- Drives the belt that turns a robot's forearm.
- Motor: 0.64 N m rated, 1.92 N m peak, 6,000 rpm at most. Its 14 mm shaft ends 16 mm from the mounting face, with a flat 0.5 mm deep from 6 mm outwards.
- Belt: 3 mm pitch, 9 mm wide, running between 6 and 15.5 mm from that face.
- Driven pulley: 40 teeth, 52 to 58 mm away, with a flange on the side away from the motor.
- After it comes a 50:1 reducer with 80% efficiency and 0.45 N m of input drag. Its output must give 8 N m and reach 60 rpm.
- The belt already hangs in place when motor and pulley are pushed into its loop.
- Quantity: 400 a year.

With 40 teeth, the same as the driven pulley, the output would be (0.64 − 0.45) × 50 × 0.8 = 7.6 N m, which is too little. With 28 teeth it is about 18.6 N m, and the motor turns at 60 × 50 × 40/28 = 4,290 rpm, well within its limit. A 213 mm belt then fits at 55.2 mm between centres.

The pulley is 11 mm wide: a 1.5 mm flange on the motor's side and 9.5 mm of teeth. The other end stays open so that it slides into the hanging belt, and the driven pulley's flange guards that side.

There is no length left for a hub, so an M3 set screw goes through a tooth groove onto the shaft's flat. About 4.8 mm of metal between groove and bore hides a 5 mm screw, because the flat lies 0.5 mm deeper. The blank is turned from 6061-T6, grooved on the mill, tapped and left bare.

CAD program (build123d, mm):

```python
"""Roll motor pulley. Z = 0 is the flange's outer side, 4.5 mm from the motor's mounting face, and Z points away from the motor."""

import math
from build123d import *

BELT_PITCH = 3
PULLEY_RIM = 1.5
ROLL_MOTOR_TEETH = 28
ROLL_PULLEY_W = 11
GROOVE_D, GROOVE_DEPTH = 1.8, 1.2
ROLL_FRAME = "short 60"
FRAME = {80: (80, 70, 90, 6, 19, 28, 8, 36, 24), 60: (60, 50, 70, 5, 14, 30, 6, 36, 24), ROLL_FRAME: (60, 50, 70, 5, 14, 16, 6, 36, 24),
         40: (40, 30, 46, 4, 8, 16, 5, 28, 20)}


def polar(r, angle):
    return r * math.cos(math.radians(angle)), r * math.sin(math.radians(angle))


CENTRE = [(0, 0)]


def facing_x(x, y=0, z=0, way=1):
    return Plane((x, y, z), x_dir=(0, 1, 0), z_dir=(way, 0, 0))


def facing_z(z, x=0, y=0, way=1):
    return Plane((x, y, z), x_dir=(1, 0, 0), z_dir=(0, 0, way))


def moved(face, x=0, y=0, z=0, angle=0):
    return Plane(face.location * Pos(x, y, z) * Rot(0, 0, angle))


XY = Plane.XY


def outline(*corners):
    """A sketch through corners (x, y), rounded where a radius follows."""
    points, runs = [Vector(*c[:2]) for c in corners], []
    for k, (corner, p) in enumerate(zip(corners, points)):
        if len(corner) == 2:
            runs.append([p])
            continue
        a, b = (points[k - 1] - p).normalized(), (points[(k + 1) % len(points)] - p).normalized()
        half = math.acos(a.dot(b)) / 2
        leg, rise = corner[2] / math.tan(half), corner[2] / math.sin(half) - corner[2]
        runs.append([p + a * leg, p + (a + b).normalized() * rise, p + b * leg])
    return joined(runs)


def joined(runs):
    """A sketch of arcs (three points) and corners (one), with straights between them."""
    edges = []
    for run, following in zip(runs, runs[1:] + runs[:1]):
        if len(run) == 3:
            edges.append(Edge.make_three_point_arc(*run))
        if (run[-1] - following[0]).length > 1e-6:
            edges.append(Edge.make_line(run[-1], following[0]))
    face = Face(Wire(edges))
    return face if face.normal_at().Z > 0 else joined([run[::-1] for run in runs[::-1]])


def wrap(*circles):
    """The sketch that a band makes round circles (x, y, r), taken anticlockwise."""
    leave = [math.degrees(math.atan2(b[1] - a[1], b[0] - a[0]) - math.acos((a[2] - b[2]) / math.dist(a[:2], b[:2])))
             for a, b in zip(circles, circles[1:] + circles[:1])]
    return joined([[Vector(x, y) + Vector(*polar(r, leave[k - 1] + f * ((leave[k] - leave[k - 1]) % 360))) for f in (0, 0.5, 1)]
                   for k, (x, y, r) in enumerate(circles)])


def disc(d, x=0, y=0):
    return Face(Wire.make_circle(d / 2, facing_z(0, x, y)))


def turn(face, *profile, mode=Mode.ADD):
    """Revolves (radius, height, corner radius) about the face's normal."""
    revolve(face * (Plane.XZ * outline(*profile)), Axis(face.origin, face.z_dir), mode=mode)


def drill(face, spots, d, depth):
    extrude([face * disc(d, x, y) for x, y in spots], depth, dir=-face.z_dir, mode=Mode.SUBTRACT)


def pulley_r(teeth):
    return teeth * BELT_PITCH / (2 * math.pi) - 0.38


def pulley_profile(teeth, bore_d, width):
    r = round(pulley_r(teeth), 2)
    return [(r + 2, 0), (r + 2, PULLEY_RIM), (r, PULLEY_RIM), (r, width), (bore_d / 2 + 0.3, width), (bore_d / 2, width - 0.3),
            (bore_d / 2, 0.3), (bore_d / 2 + 0.3, 0)]


teeth = ROLL_MOTOR_TEETH
bore_d = FRAME[ROLL_FRAME][4]
width = ROLL_PULLEY_W

r = pulley_r(teeth)
groove = wrap((r - GROOVE_DEPTH + GROOVE_D / 2, 0, GROOVE_D / 2), (r + 2, 0, GROOVE_D / 2))
with BuildPart() as pulley:
    turn(XY, *pulley_profile(teeth, bore_d, width))
    extrude([moved(XY, z=PULLEY_RIM, angle=k * 360 / teeth) * groove for k in range(teeth)], width, mode=Mode.SUBTRACT)
    drill(facing_x(r + 1, 0, (width + PULLEY_RIM) / 2), CENTRE, 3, r)

result = pulley.part
```
